Padding inside the right half of a waist belt that carries a shoulder-support frame. About 45 N bears down on this hip.

Datum: belt's rear corner beside the spine, at the height of its webbing; x forward, y outboard; mm.
- The belt's inner face runs through (0, 0), (93, 68), (203, 38) and (233, −24), and ends at (233, −44). Its bends there have radii of 60, 85, 55 and 70.
- Belt edges above and below the webbing line at those four bends: 42/56, 40/42, 38/34, 35/29.
- The front of the hip bone lies at the third bend and needs cover to 50 below the line.
- The rear bend stays free of padding.
- Fixed for good to the belt; worn over work clothes all shift.
- 500 a year.

The belt gives the pad its shape, so the pad can be flat: one piece of 6 mm foam with a mesh face, die-cut and laminated to the belt. The tightest bend, 55 mm, is easy for that thickness.

It begins 48 mm from the rear corner, past the bend there, and ends 2 mm short of the belt's front end. Laid flat that is about 253 mm.

Over most of its length the outline keeps just inside the belt's edges, so no foam shows: 85 mm high at the rear, 56 mm in front. At the third bend a lobe drops to 56 mm below the webbing line, 22 mm lower than the belt. It puts foam over the front of the hip bone, where the belt's lower edge would otherwise press. Corners are rounded by 10 to 14 mm.

The part in build123d (millimetres):

```python
"""Hip pad right, bent as it lies on the belt.

Origin: the pad's rear end on the webbing line, 48 mm along the belt from its rear corner, on the face toward the wearer;
x forward along the belt, y up, z outward.
The belt's corners below are counted otherwise: x forward, with the rear corner at -108, and y to the left from the spine.
"""

import math
from collections import namedtuple
from functools import cache
from build123d import *

BACK_X = -88  # rear face of the shoulder-support frame, behind the wearer's back
KNEE_Z = 160
KICK = 18
LUMBAR_WALL = 3.4
BELT_Z = 80
BELT_T = 2
BELT_PAD_T = 6
BELT_PLAN = [(-15, -160, 85), (95, -130, 55), (125, -68, 70)]  # corners after the rear one: x, y, radius
BELT_REAR = (92, 60)  # rear corner: from the spine, radius


def sin(angle):
    return math.sin(math.radians(angle))


def cos(angle):
    return math.cos(math.radians(angle))


def tan(angle):
    return math.tan(math.radians(angle))


def point(frame, x=0, y=0, z=0):
    return (frame * Pos(x, y, z)).position


def way(frame, x=0, y=0, z=1):
    return point(frame, x, y, z) - frame.position


BACK = Plane((BACK_X, 0, 0), (0, -1, 0), (-1, 0, 0)).location
LUMBAR = BACK * Pos(0, KNEE_Z) * Rot(-KICK, 0, 0)


def outline(corners):
    """A face from corners (x, y) or (x, y, radius)."""
    turn = sum(a[0] * b[1] - a[1] * b[0] for a, b in zip(corners, [*corners[1:], corners[0]]))
    with BuildSketch() as sketch:
        Polygon(*[c[:2] for c in corners[:: 1 if turn > 0 else -1]], align=None)
        for x, y, radius in (c for c in corners if len(c) > 2):
            fillet(sketch.vertices().sort_by_distance((x, y, 0))[0], radius)
    return sketch.face()


Fold = namedtuple("Fold", "at way angle radius length")  # where it begins in the flat, and the way across it
Blank = namedtuple("Blank", "face t folds base", defaults=((), 0))  # base: the facet that stays in place
Drape = namedtuple("Drape", "place folds marks")


def fold(at, across, angle, radius, t, k=0.5):
    return Fold(Vector(at), Vector(across), angle, radius, math.radians(abs(angle)) * (radius + k * t))


def bent(bend, t, share=1):
    """Takes the flat beyond a share of a fold to where it lies when folded."""
    centre = bend.at + Vector(0, 0, bend.radius + t if bend.angle > 0 else -bend.radius)
    turn = Location((0, 0, 0), tuple(bend.way.cross(Vector(0, 0, 1))), bend.angle * share)
    return Pos(centre) * turn * Pos(-centre - bend.way * bend.length * share)


def facets(folds, t, base=0):
    places = [Pos()]
    for bend in folds:
        places.append(places[-1] * bent(bend, t))
    return [places[base].inverse() * place for place in places]


def fold_up(blank):
    """Extrudes the flats of a blank, and revolves or lofts its bends."""
    face, t, folds, base = blank
    rest, places, solids = face, facets(folds, t, base), []
    for bend, place in zip(folds, places):
        start, along = Plane(bend.at, z_dir=bend.way), bend.way.cross(Vector(0, 0, 1))
        solids += [place * Solid.extrude(flat, (0, 0, t)) for flat in rest.split(start, Keep.BOTTOM).faces()]
        count, sections, spans = max(6, round(bend.length / 2.5)), [], set()
        for k in range(count + 1):
            on = bend.at + bend.way * bend.length * k / count
            cut = sorted((Vector(v) - on).dot(along) for v in (rest & Edge.make_line(on - along * 600, on + along * 600)).vertices())
            a, b = on + along * cut[0], on + along * cut[-1]
            spans.add((round(cut[0], 4), round(cut[-1], 4)))
            sections.append(bent(bend, t, k / count) * Wire.make_polygon([a, b, b + (0, 0, t), a + (0, 0, t)]))
        axis = Axis(bend.at + (0, 0, bend.radius + t if bend.angle > 0 else -bend.radius), along * bend.angle)
        solids.append(place * (Solid.revolve(Face(sections[0]), abs(bend.angle), axis) if len(spans) == 1 else Solid.make_loft(sections)))
        rest = rest.split(start.offset(bend.length), Keep.TOP).faces()[0]
    add(solids[0].fuse(*solids[1:], places[-1] * Solid.extrude(rest, (0, 0, t)), glue=True, tol=1e-3))


def drape(stations, t, lift=0):
    """Lays a band over stations (point, radius there, normal of the next facet), lift above that surface.
    Without a normal it runs on as a straight tape does. The marks are the stations in the flat."""
    points = [Vector(s[0]) for s in stations]
    ways = [(b - a).normalized() for a, b in zip(points, points[1:])]
    square = lambda normal, to: (Vector(normal) - to * Vector(normal).dot(to)).normalized()
    normal = square(stations[0][2], ways[0])
    first = place = Plane(points[0] + normal * lift, ways[0], normal).location
    folds, marks = [], [Vector()]
    for (_, radius, *given), at, come, go in zip(stations[1:], points[1:], ways, ways[1:]):
        axis = normal.cross(square(given[0], go) if given else go - come).normalized()
        across, onward = square(come, axis), square(go, axis)
        angle = math.degrees(math.atan2(onward.dot(normal), onward.dot(across)))
        begin = point(place.inverse(), *(at - across * radius * tan(abs(angle) / 2)))
        inner = radius - lift - t if angle > 0 else radius + lift
        folds.append(fold((begin.X, begin.Y), tuple(way(place.inverse(), *across))[:2], angle, inner, t))
        marks.append(folds[-1].at + folds[-1].way * folds[-1].length / 2)
        place = place * bent(folds[-1], t)
        normal = way(place)
    end = point(place.inverse(), *points[-1])
    return Drape(first, folds, [*marks, Vector(end.X, end.Y)])


def sewn(blank):
    with BuildPart() as piece:
        fold_up(blank)
    return piece.part


BELT_BACK = point(LUMBAR, 0, (BELT_Z - KNEE_Z + (LUMBAR_WALL + BELT_T) * sin(KICK)) / cos(KICK), -LUMBAR_WALL - BELT_T)
BELT_CORNERS = [(Vector(BELT_BACK.X, -BELT_REAR[0], BELT_Z), BELT_REAR[1]), *[(Vector(x, y, BELT_Z), r) for x, y, r in BELT_PLAN]]
BELT_FRONT = Vector(BELT_PLAN[-1][0], 0, BELT_Z)


def on_belt(facet, along, lift=0):
    """A frame on a facet of the belt: x forward along it, y up, z outward."""
    a, b = ([corner for corner, _ in BELT_CORNERS] + [BELT_FRONT])[facet : facet + 2]
    return Plane(a, b - a, (b - a).cross(Vector(0, 0, 1))).location * Pos(along, 0, lift)


def belt_stations(facet, along):
    start = on_belt(facet, along)
    return [(start.position, 0, way(start)), *[(*BELT_CORNERS[k], way(on_belt(k, 0))) for k in range(facet + 1, len(BELT_CORNERS))]]


HIP_PAD = drape([*belt_stations(0, 48), (on_belt(3, 18).position, 0)], BELT_PAD_T, -BELT_PAD_T)


def blank_hip_pad_right():
    """It follows the belt's edges, with a lobe that hangs over the front of the hip bone."""
    hip, end = HIP_PAD.marks[2].X, HIP_PAD.marks[-1].X
    corners = [(0, -46, 10), (hip - 22, -34, 14), (hip - 2, -59, 14), (end, -24, 12), (end, 32, 12), (hip, 37, 900), (0, 39, 10)]
    return Blank(outline(corners), BELT_PAD_T, HIP_PAD.folds)


@cache
def make_hip_pad_right():
    return sewn(blank_hip_pad_right())


result = make_hip_pad_right()
```
